Please design the foot of a floor-standing column for a load manipulator. Take the column's axis as datum.

- The column is a pipe 165.1 mm outside with a 3 mm wall. It stands upright on your part and must drain downward through it.
- Four upright gussets, 8 mm thick, stand on the diagonals and reach 250 mm from the axis.
- Four M20 floor studs stand on a 430 mm square, on the same diagonals. Levelling nuts carry the part from below, clear of the floor. Washers 37 mm across and nuts go on top.
- The column brings a tilting moment of 2.9 kN m from any direction, and 290 kg of weight.
- Floor space is 550 mm square.

The room is salty and washed daily. We need 30 a year.

The part stands on four nuts only, so it works as a plate in bending. The worst case is tilting along a diagonal: 2.9 kN m over 608 mm is 4.8 kN on one stud, plus 0.7 kN of weight.

From the gusset's end to the stud is 54 mm. The corner is 193 mm wide there, and at 15.88 mm thick it sees about 37 MPa, which is low for stainless 304.

I make it 490 mm square. That leaves 30 mm from each stud to the edge, so the washers sit fully on the plate. The 22 mm holes give the M20 studs some play for drilling errors. Four spare ones lie midway between them.

The middle has a 125 mm hole. It drains the pipe and still leaves 17 mm of plate inside the pipe's wall, so the whole weld has metal under it. Everything is a flat outline with plain holes, so laser cutting finishes it. The corners are rounded to 25 mm.

The model, in build123d:

```python
"""Base plate."""

import math
from build123d import *

T16 = 15.88
CLEAR = {4: 4.5, 5: 5.5, 6: 6.6, 8: 9, 10: 11, 12: 13.5, 20: 22}
BASE_W = 490
BASE_CORNER = 25
STUD_SPAN = 430
COLUMN_DRAIN_D = 125  # in the base plate, inside the column


def polar(r, degrees):
    return r * math.cos(math.radians(degrees)), r * math.sin(math.radians(degrees))


def circle_of(pcd, count, start=0):
    return [polar(pcd / 2, start + 360 * k / count) for k in range(count)]


def square_of(span, x=0, y=0):
    return [(x + i * span / 2, y + j * span / 2) for i in (-1, 1) for j in (-1, 1)]


def cut_holes(points, d):
    with Locations(*points):
        Circle(d / 2, mode=Mode.SUBTRACT)


STUDS = square_of(STUD_SPAN)

with BuildPart() as plate:
    with BuildSketch():
        RectangleRounded(BASE_W, BASE_W, BASE_CORNER)
        cut_holes(STUDS + circle_of(STUD_SPAN, 4), CLEAR[20])  # M20 anchors and spare holes
        cut_holes([(0, 0)], COLUMN_DRAIN_D)
    extrude(amount=T16)

result = plate.part
```
